- Stiff top of a suction bell for paper sacks. Datum: the bell's axis; x forward, y left.
- Below: a thin sheet bell, 244 mm across, sealed by a rubber gasket of 228 mm.
- Above: a flat carrier plate. Four M8 screws at x ±75, y ±58 clamp plate, lid and bell together.
- Two 25 mm air ways to a valve, at x 92, y ±16.
- Hose fitting: M30x1.5, thread 14 mm long, at x 0, y -94.
- Vacuum switch: M10x1, thread 10 mm long, at x 44, y -96.
- Load: up to 25 kPa of vacuum, and 500 N through the screws.
- It rides on the end of a fast arm. 200 a year.

Vacuum alone is a mild load: 25 kPa over 228 mm is about 1 kN. The harder task is to stay flat, because the sheet bell can't, and four screws have to press the gasket evenly out to its rim. So the lid is a solid disc of 6061-T6, 24 mm thick. That also takes the hose fitting's whole 14 mm thread and the switch's 10 mm, with no bosses or nuts. The price is about 3 kg on the moving head, which I accept for a piece this simple.

It is turned from a sawn disc to the bell's 244 mm, with a 3 mm chamfer on the upper edge. The four screw holes, the two air ways and both ports follow in a drilling jig, all straight through from one side. Tumbling and anodising finish it.

The model, in CadQuery:

```python
"""Bell lid."""

import cadquery as cq

CLEAR = {3: 3.4, 4: 4.5, 5: 5.5, 6: 6.6, 8: 9, 10: 11, 12: 13.5, 16: 17.5, 20: 22}


def grid(long, wide, x=0, y=0):
    """The corners of a rectangle, or two points if one side is 0."""
    return sorted({(x + i * long / 2, y + j * wide / 2) for i in (-1, 1) for j in (-1, 1)})


RODS = grid(150, 116)
LID_HIGH = 24
BELL_D = 244
STUB_AT = (0, -94)
VENTS = grid(0, 32, 92)
VENT_D = 25
SWITCH_AT = (44, -96)
ELBOW_THREAD = 30
SWITCH_THREAD = 10

lid = (
    cq.Workplane("XY")
    .circle(BELL_D / 2)
    .extrude(LID_HIGH)
    .faces(">Z")
    .edges()
    .chamfer(3)
)

lid = (
    lid.faces(">Z")
    .workplane(origin=(0, 0, LID_HIGH))
    .pushPoints(RODS)
    .hole(CLEAR[8])
    .pushPoints(VENTS)
    .hole(VENT_D)
    # hose port
    .pushPoints([STUB_AT])
    .hole(ELBOW_THREAD)
    # switch port
    .pushPoints([SWITCH_AT])
    .hole(SWITCH_THREAD)
)

result = lid
```
